- Joins a drone's free wheel to its bearings.
- Datum, mm: the shoulder of the fixed axle, where the inner bearing starts; z outward.
- Bearings: two, sealed, 6 x 13 x 5. A spacer 9 long, with a rib 11.2 across, keeps their inner rings apart. A cap clamps the stack at z 19 and must not touch the hub.
- Wheel: a flat laminate disc, 2.4 thick, bore 16.2, inner face at z 10. A nut, M16 x 0.75, 3 thick and 18 across flats, holds it.
- The wheel is changed on site with two ordinary spanners.
- Loads: 240 N radially in a fall; 30 N sideways at the rim, 138 from the axis.
- Wet grit; the machine rolls slowly.
- Volume: 50 a year, two per machine.

The side knock decides the length: 30 x 138 = 4.1 N m, shared by bearing rows 14 mm apart, is 296 N on each. The hub is 19 mm long, with a seat 5 mm deep at each end. Between them the bore is 11.6 mm, which makes a shoulder for the outer rings, exactly as far apart as the spacer keeps the inner ones, and clears its rib.

The seats are 13 M7 for a light press fit. Both seats, the wheel's seat and the thread are turned in one chucking, the far bearing seat with a back-boring bar, so the wheel runs true.

I start from hexagon bar, 18 mm across flats. The flange, 2.5 mm thick, keeps those flats, so the spanner that fits the nut also fits the hub and no milling is needed. The thread starts 1 mm inside the wheel's outer face, so the nut can clamp it. Aluminium 6061, anodised with the seats masked, stands the wet.

CAD program (build123d, mm):

```python
"""Hub."""

from build123d import *

WHEEL_T = 2.4  # glass-epoxy laminate
HUB_D, HUB_L, HUB_FLATS, HUB_CORNERS = 15, 19, 18, 20  # so that its bearings stand 14 apart and a spanner fits
SEAT_D = 16
WHEEL_SEAT = 10
FLANGE_T = 2.5
HUB_NUT_T = 3
HUB_THREAD, THREAD_LEAD = (WHEEL_SEAT + WHEEL_T - 1, WHEEL_SEAT + WHEEL_T + HUB_NUT_T + 1), (SEAT_D - HUB_D) / 2
BEARING_D = 13
BEARING_W = 5
HUB_SEAT_D, HUB_SHOULDER_D = BEARING_D - 0.008, 11.6  # 13 M7
UP = (Align.CENTER, Align.CENTER, Align.MIN)
DOWN = (Align.CENTER, Align.CENTER, Align.MAX)


def spanner_flats():
    """Hexagon bar with its corners turned off."""
    with BuildSketch() as section:
        RegularPolygon(HUB_FLATS / 2, 6, major_radius=False)
        Circle(HUB_CORNERS / 2, mode=Mode.INTERSECT)
    return section.sketch


with BuildPart() as hub:
    Cylinder(HUB_D / 2, HUB_L, align=UP)
    with Locations((0, 0, WHEEL_SEAT)):
        Cylinder(SEAT_D / 2, HUB_THREAD[1] - THREAD_LEAD - WHEEL_SEAT, align=UP)  # the wheel's seat and the nut's thread
    with Locations((0, 0, HUB_THREAD[1])):
        Cone(SEAT_D / 2, HUB_D / 2, THREAD_LEAD, align=DOWN)
    with BuildSketch(Plane.XY.offset(WHEEL_SEAT)):
        add(spanner_flats())
    extrude(amount=-FLANGE_T)
    Hole(HUB_SHOULDER_D / 2)
    with Locations((0, 0, BEARING_W / 2), (0, 0, HUB_L - BEARING_W / 2)):
        Cylinder(HUB_SEAT_D / 2, BEARING_W, mode=Mode.SUBTRACT)  # seats for 686-2RS bearings
    rounds = hub.edges().filter_by(GeomType.CIRCLE).group_by(Axis.Z)
    chamfer(rounds[0] + rounds[-1], 0.3)

result = hub.part
```
